- Holds the case of a shaft encoder against turning, behind a press's brake.
- Datum: the brake's rear face, 128 mm across.
- Three M6 screws on a 112 mm circle, at 105, 225 and 345 degrees, pass through this part and the brake.
- Encoder: 58 mm case, carried by the shaft alone. It starts 4 mm behind the datum.
- Its two sprung arms, 12 mm wide, step back 2 mm at radius 37, and their feet must be fixed 6 mm behind the datum, with M3 screws on a 90 mm circle at 0 and 180 degrees. Nothing else may touch case or arms.
- Leads pass round the brake at radius 69.
- Load: bearing drag of the encoder, and the clamping force of the brake's three screws, whose heads bear on this part. They hold a brake of 16 N m. Dry, inside the housing. 300 a year.

A flat ring is enough, because the encoder's weight hangs on the shaft and the arms only stop its case from turning. The feet have to sit 6 mm behind the brake, so I cut the ring from 6 mm aluminium sheet and need no spacers. That thickness also gives the M3 screws over one and a half diameters of thread.

The 80 mm bore lets the arms dip into the plate before they step back. Their corners reach radius 37.5, so 2.5 mm stays free all round, and the 58 mm case has 11 mm.

The outside matches the brake at 128 mm and keeps 5 mm inside the leads' centre line. Three 6.6 mm holes pass the brake's screws. Their heads clamp the ring, so it has to be metal. At 56 mm radius and a friction of 0.1, the brake's 16 N m ask about 1 kN of each screw. Tightened to 6 N m, each gives about 5 kN, which is 143 MPa on the 35 mm² under its head; sheet of 5052-H32 yields at 160 MPa or more.

Laser cutting makes the outline, the bore and the three 6.6 mm holes without tooling. The 2.5 mm holes under the two M3 threads are too narrow to cut cleanly through 6 mm, so they are drilled, countersunk and tapped afterwards, in a jig.

The model, in build123d:

```python
"""Encoder plate."""

import math
from build123d import *

REAR = (0, 1, 0)
DOWN = (Align.CENTER, Align.CENTER, Align.MAX)
PITCH = {2.5: 0.45, 3: 0.5, 4: 0.7, 5: 0.8, 6: 1, 8: 1.25, 10: 1.5, 12: 1.75, 16: 2}  # ISO 261, coarse
CLEARANCE = {2.5: 2.7, 3: 3.4, 4: 4.5, 5: 5.5, 6: 6.6, 8: 9, 12: 13.5}
EDGE = 0.5  # a thread's countersunk mouth is this much wider than the thread, in diameter


def polar(radius, angle, y=0):
    """A point at that angle from +x toward +z."""
    return radius * math.cos(math.radians(angle)), y, radius * math.sin(math.radians(angle))


def facing(way, *points):
    """Places whose z axis points that way, out of a face."""
    return [Plane(point, z_dir=way).location for point in points]


def on_circle(way, diameter, angles, y=0):
    return facing(way, *(polar(diameter / 2, angle, y) for angle in angles))


def spaced(count, first=0):
    return [first + k * 360 / count for k in range(count)]


BRAKE_D = 128
BRAKE_CIRCLE = 112
BRAKE_M = 6
BRAKE_PLUG_ANGLE = 45
BRAKE_ANGLES = spaced(3, BRAKE_PLUG_ANGLE + 180)
ENCODER_PLATE_D = BRAKE_D
ENCODER_PLATE_T = 6
ENCODER_PLATE_BORE_D = 80
ENCODER_CIRCLE = 90
ENCODER_ARM_ANGLES = (0, 180)
ENCODER_M = 3
ENCODER_PLATE_HOLES = on_circle(REAR, BRAKE_CIRCLE, BRAKE_ANGLES, ENCODER_PLATE_T)
ENCODER_PLATE_THREADS = on_circle(REAR, ENCODER_CIRCLE, ENCODER_ARM_ANGLES, ENCODER_PLATE_T)


def flat_hole(d, depth):
    Cylinder(d / 2, depth, align=DOWN, mode=Mode.SUBTRACT)


def drilled(d, depth):
    flat_hole(d, depth)
    with Locations((0, 0, -depth)):
        Cone(0, d / 2, 0.3 * d, align=DOWN, mode=Mode.SUBTRACT)


def countersunk(d):
    Cone(0, d / 2, d / 2, align=DOWN, mode=Mode.SUBTRACT)


def tap_drill(m, depth, pitch=None, under=None):
    """Diameter and depth of the hole under a thread; it goes three pitches further, unless under says how far."""
    pitch = pitch or PITCH[m]
    return round(m - pitch + 0.01, 1), depth + (under or 3 * pitch)


def tapped(m, depth, pitch=None, under=None):
    drilled(*tap_drill(m, depth, pitch, under))
    flat_hole(m, depth)
    countersunk(m + EDGE)


with BuildPart() as plate:
    with BuildSketch(Plane.XZ):
        Circle(ENCODER_PLATE_D / 2)
        Circle(ENCODER_PLATE_BORE_D / 2, mode=Mode.SUBTRACT)
    extrude(amount=-ENCODER_PLATE_T)
    with Locations(*ENCODER_PLATE_HOLES):
        flat_hole(CLEARANCE[BRAKE_M], ENCODER_PLATE_T)
    with Locations(*ENCODER_PLATE_THREADS):
        tapped(ENCODER_M, ENCODER_PLATE_T)

result = plate.part
```
